Left half of a quadcopter's tail, which holds the battery plug and both antennas; it meets the right half at x = 0. Datum: craft centre at ground level, y rearward, z up.

- Post: 5 mm diameter, upright at x = 13, y = 80.
- Bottom plate: top face z = 7.5, ends at y = 86.
- Lead yoke: on the same post, underside z = 28.5, ends at y = 86. The top plate lies on it, from z = 36.5 to 38.5, and ends there too.
- Plug: 15.6 x 8.2 mm, mouth centred at y = 102.2, z = 42, facing rearward and 38 degrees up. Its M2 insert is at x = 10.5, 7 mm behind the mouth, in the upper face of an ear that reaches x = 13.
- Video antenna: 8 mm hexagon, 8 mm long, on a 6 mm neck, starting at y = 103.7, z = 27, same direction.
- Receiver antenna: 5 mm hub, 6 mm long, along x at y = 125, z = 9, with a 2 mm rod out of each end.
- Side cover: 2.2 mm tapping screw at y = 74, z = 17, from x = 16.5.

The propeller passes at x = 21.8. The plug is pulled by hand every flight; tail-first crashes are common. 5,000 a year.

Crashes and the need to grip round parts both point to a soft moulding, so this is TPU. The large hollows open at x = 0, and the half leaves its mould sideways. The upright post hole and the plug's screw hole need slides, and so does the groove on the slope, which stops at x = 12, short of the side.

Grip comes from undersize holes: 4.8 mm on the 5 mm post, 5.8 mm on the antenna's neck and 7.8 mm across the hexagon. A sleeve holds the hexagon over 7.5 mm, which stops the antenna from turning. The half is 16.5 mm wide, 5 mm clear of the propeller.

The outer walls are about 1.5 mm, but 2 mm at the side, 1.1 mm beside the post and about 1 mm behind the yoke and under the groove, and cores hollow the thick places. The front edge of the stub's front core leans back, from y = 104 at its foot to y = 105.5 at its top, z = 12.8, which leaves 1.4 mm of wall to the body's hollow; an upright edge at y = 104 would leave only 0.2 mm there. An M2 screw into the plug's insert takes the pull of unplugging. At the rear, a 5 mm thick stub carries the receiver antenna; an M2 screw at y = 113 closes the halves there, with its head in a hexagonal seat 2 mm deep. The cover's screw has a 1.7 mm pilot. A shallow groove crosses the slope, and an arched recess marks the side.

The part in build123d (millimetres):

```python
"""Tail left."""

import functools
import math
from build123d import *

BOTTOM_Z, BOTTOM_T = 4.5, 3
TOP_T = 2
FRAME_HEIGHT = 34
ARM_Z = BOTTOM_Z + BOTTOM_T
ROOF_Z = BOTTOM_Z + FRAME_HEIGHT
TOP_Z = ROOF_Z - TOP_T
BODY_HALF = 16.5
POST_X = 13
TAIL_POST_Y = 80
POST_D = 5
TAIL_END = 86
M2_CLEAR = 2.2
DRAFT = 1
SHUT_OFF = 3  # the lean of an edge along which a mould's core shuts on its cavity
COVER_SCREWS = [(-59, 21), (74, 17)]
TAIL_SLOPE, TAIL_BROW, TAIL_BLOCK_L, TAIL_BLOCK_T, TAIL_STEP, TAIL_FACE = 38, (TAIL_END + 0.8, 37.3), 15, 11.5, 8, 14
TAIL_WALL, TAIL_SLEEVE_X, TAIL_SLEEVE_TOP, TAIL_GRIP = 1.6, 9.5, 28.5, 0.2
GROOVE_AT, GROOVE_HALF, GROOVE_W, GROOVE_DEPTH = 11.5, 12, 0.8, 0.5  # across the slope; its width at the floor
STUB_HALF, STUB_END, STUB_SCREW, STUB_NUT_DEPTH, DIPOLE_AT = 5, 131, (113, 7.5), 2, (125, 9)
DIPOLE_HUB_D = 5
DIPOLE_HUB_L = 6
COAX_D = 1.2
PLUG_W = 15.6
PLUG_T = 8.2
PLUG_EAR_X = 10.5
PLUG_EAR_AT = 7
TAIL_ARCH, TAIL_ARCH_DEPTH = [(87.5, 2), (87.5, 11, 4), (90, 15, 4), (90.5, 23, 2.5), (96.5, 23, 2.5), (98.5, 2)], 0.6
TAIL_CORES = [([(83.8, 9), (90, 9), (90, 27), (83.8, 27)], BODY_HALF - 2), ([(72.5, 9), (76.2, 9), (76.2, 14.5), (72.5, 14.5)], BODY_HALF - 2),
              ([(104, 6), (109.5, 6), (109.5, 12.8), (105.5, 12.8)], STUB_HALF - 1.5), ([(116.5, 5.5), (121, 5.5), (121, 12.6), (116.5, 12.6)], STUB_HALF - 1.5)]  # outline and depth; the third leans back to leave a wall beside the body's hollow
SMA_FLATS, SMA_NUT_L, SMA_SLEEVE_HALF = 8, 8, 6.5  # the SMA plug's hexagon, and the sleeve that grips it
SMA_NECK_D = 6


def polar(radius, degrees):
    return radius * math.cos(math.radians(degrees)), radius * math.sin(math.radians(degrees))


def turned(corners, degrees):
    """Corners (x, y, radius) turned about the origin."""
    c, s = polar(1, degrees)
    return [(x * c - y * s, x * s + y * c, *rest) for x, y, *rest in corners]


def outline(corners, grow=0):
    """A face inside the corners (x, y) or (x, y, radius), all of its edges moved out by grow."""
    points = [Vector(c[0], c[1]) for c in corners]
    if sum(a.cross(b).Z for a, b in zip(points, points[1:] + points[:1])) < 0:
        return outline(corners[::-1], grow)
    runs = []
    for k, corner in enumerate(corners):
        come, go = (points[k] - points[k - 1]).normalized(), (points[(k + 1) % len(points)] - points[k]).normalized()
        turn = math.atan2(come.cross(go).Z, come.dot(go))
        out = Vector(come.Y + go.Y, -come.X - go.X).normalized()
        at = points[k] + out * (grow / math.cos(turn / 2))
        radius = corner[2] + math.copysign(1, turn) * grow if len(corner) > 2 and abs(turn) > 1e-6 else 0
        if radius > 0:
            back, sag = radius * math.tan(abs(turn) / 2), radius * (1 / math.cos(turn / 2) - 1)
            runs.append([at - come * back, at - out * math.copysign(sag, turn), at + go * back])
        else:
            runs.append([at])
    edges = []
    for run, after in zip(runs, runs[1:] + runs[:1]):
        edges += [Edge.make_three_point_arc(*run)] if len(run) == 3 else []
        edges.append(Edge.make_line(run[-1], after[0]))
    return Face(Wire(edges))


def side_view(x):
    """The plane at x, on which a sketch has the product's y and z."""
    return Plane.YZ.offset(x)


def on_slope(along, under):
    """The point (y, z) so far up the tail's slope from its brow, and so far under the sloped face."""
    (y, z), = turned([(along, -under)], TAIL_SLOPE)
    return TAIL_BROW[0] + y, TAIL_BROW[1] + z


def slope_plane(along, under):
    """The plane there whose z points up the slope."""
    return Plane((0, *on_slope(along, under)), x_dir=(1, 0, 0), z_dir=(0, *polar(1, TAIL_SLOPE)))


def slope_face(along, x):
    """The plane on the sloped face at that place, its z pointing out of the face."""
    return Plane((x, *on_slope(along, 0)), x_dir=(1, 0, 0), z_dir=(0, *polar(1, TAIL_SLOPE + 90)))


TAIL_FACE_AT = TAIL_BLOCK_L - TAIL_STEP
ANTENNA_SEAT = slope_plane(TAIL_FACE_AT, TAIL_BLOCK_T + TAIL_FACE / 2)
TAIL_REAR = [on_slope(TAIL_BLOCK_L, 0), on_slope(TAIL_BLOCK_L, TAIL_BLOCK_T), on_slope(TAIL_FACE_AT, TAIL_BLOCK_T), on_slope(TAIL_FACE_AT, TAIL_BLOCK_T + TAIL_FACE),
             (108, 16.5), (100, BOTTOM_Z)]
TAIL_SIDE = [TAIL_BROW, *[(*c, 1) for c in TAIL_REAR], (TAIL_END + 0.3, BOTTOM_Z), (TAIL_END + 0.3, ARM_Z - 0.1), (71, ARM_Z - 0.1), (71, 20), (75.5, 24),
             (75.5, TAIL_SLEEVE_TOP + 0.1), (TAIL_BROW[0], TAIL_SLEEVE_TOP + 0.1)]
TAIL_ROOM = [on_slope(-0.5, 0), *TAIL_REAR, (TAIL_END + 0.3, BOTTOM_Z)]
PLUG_SCREW_SEAT = slope_face(TAIL_BLOCK_L - PLUG_EAR_AT, PLUG_EAR_X)
COAX_WAY = Plane((0, *DIPOLE_AT), x_dir=(1, 0, 0), z_dir=(0, *polar(1, 173)))


@functools.cache
def tail_rooms():
    """The hollows of a tail half, all open toward x = 0."""
    way = [(50, 0), (TAIL_END + 0.5, 0), (TAIL_END + 0.5, BOTTOM_Z + TAIL_WALL + 0.4), (TAIL_END + 4, BOTTOM_Z + TAIL_WALL + 0.9), on_slope(1, TAIL_WALL + 0.2),
           on_slope(-3, TAIL_WALL + 0.2), (50, 34)]
    plug_way = [on_slope(TAIL_BLOCK_L + along, (TAIL_BLOCK_T + across * (PLUG_T + 0.1)) / 2) for along, across in ((-1.7, -1), (1, -1), (1, 1), (-1.7, 1))]
    lean = math.tan(math.radians(SHUT_OFF))
    with BuildPart() as nut_way:
        with BuildSketch(ANTENNA_SEAT):
            RegularPolygon((SMA_FLATS - TAIL_GRIP) / 2, 6, major_radius=False, rotation=30)
        extrude(amount=SMA_NUT_L + 2)
        split(bisect_by=Plane(ANTENNA_SEAT.offset(SMA_NUT_L + 1).origin, z_dir=ANTENNA_SEAT.z_dir + (lean, 0, 0)), keep=Keep.BOTTOM)
    with BuildPart() as rooms:
        extrude(side_view(0) * outline(TAIL_ROOM, -TAIL_WALL + 0.15), BODY_HALF - 2, taper=DRAFT / 2)
        for corners, depth in ((way, TAIL_SLEEVE_X), (plug_way, PLUG_W / 2 + 0.1)):  # the openings for the leads and the plug widen toward the middle plane
            extrude(side_view(0) * outline(corners, depth * lean), depth, taper=SHUT_OFF)
        for corners, depth in TAIL_CORES:
            extrude(side_view(0) * outline(corners), depth, taper=DRAFT / 2)
        with Locations(ANTENNA_SEAT):
            Cylinder((SMA_NECK_D - TAIL_GRIP) / 2, 6)
        add(nut_way.part)
        with Locations(COAX_WAY):
            Cylinder(COAX_D / 2 + 0.2, 26, align=(Align.CENTER, Align.CENTER, Align.MIN))
        with BuildSketch(side_view(0)):
            with Locations(DIPOLE_AT):
                Circle(DIPOLE_HUB_D / 2)
        extrude(amount=DIPOLE_HUB_L / 2)
    return rooms.part


@functools.cache
def make_tail_left():
    # The tail is split on its middle plane so that it leaves the mould
    stub = [(101, 14.5), (STUB_END, 14, 4.5), (STUB_END, 3.5, 4.5), (98, BOTTOM_Z + 0.3)]
    sleeve = [on_slope(along, under) for along, under in ((TAIL_FACE_AT - 1, TAIL_BLOCK_T - 1), (TAIL_FACE_AT + SMA_NUT_L - 0.5, TAIL_BLOCK_T - 1),
                                                          (TAIL_FACE_AT + SMA_NUT_L - 0.5, TAIL_BLOCK_T + TAIL_FACE - 0.5), (TAIL_FACE_AT - 1, TAIL_BLOCK_T + TAIL_FACE - 0.5))]
    upper_wall = Vector(*on_slope(GROOVE_AT + GROOVE_W, GROOVE_DEPTH))
    groove = [on_slope(GROOVE_AT, -1), on_slope(GROOVE_AT, GROOVE_DEPTH), tuple(upper_wall)[:2], tuple(upper_wall + polar(2, 90 - SHUT_OFF))[:2]]  # open upward
    with BuildPart() as tail:
        extrude(side_view(0) * outline(TAIL_SIDE), BODY_HALF, taper=DRAFT / 2)
        extrude(side_view(0) * outline(stub), STUB_HALF, taper=DRAFT)
        extrude(side_view(0) * outline(sleeve), SMA_SLEEVE_HALF, taper=DRAFT)  # round the antenna's hexagon
        loft([side_view(BODY_HALF) * outline(TAIL_ARCH), side_view(BODY_HALF - TAIL_ARCH_DEPTH) * outline(TAIL_ARCH, -TAIL_ARCH_DEPTH)], ruled=True, mode=Mode.SUBTRACT)
        extrude(side_view(0) * outline(groove), GROOVE_HALF, mode=Mode.SUBTRACT)
        add(tail_rooms(), mode=Mode.SUBTRACT)
        with Locations((POST_X, TAIL_POST_Y, 0)):
            Cylinder((POST_D - TAIL_GRIP) / 2, 2 * TOP_Z, mode=Mode.SUBTRACT)
        with BuildSketch(side_view(0)):
            with Locations(DIPOLE_AT, STUB_SCREW):
                Circle(M2_CLEAR / 2)
        extrude(amount=STUB_HALF, mode=Mode.SUBTRACT)
        with BuildSketch(side_view(STUB_HALF)):
            with Locations(STUB_SCREW):
                RegularPolygon(2.05, 6, major_radius=False)
        extrude(amount=-STUB_NUT_DEPTH, mode=Mode.SUBTRACT)
        with BuildSketch(side_view(BODY_HALF)):  # pilot for the cover's screw
            with Locations(COVER_SCREWS[1]):
                Circle(0.85)
        extrude(amount=TAIL_SLEEVE_X - BODY_HALF, mode=Mode.SUBTRACT)
        with Locations(PLUG_SCREW_SEAT):
            Cylinder(M2_CLEAR / 2, 2 * TAIL_WALL + 1, mode=Mode.SUBTRACT)
    return tail.part


result = make_tail_left()
```
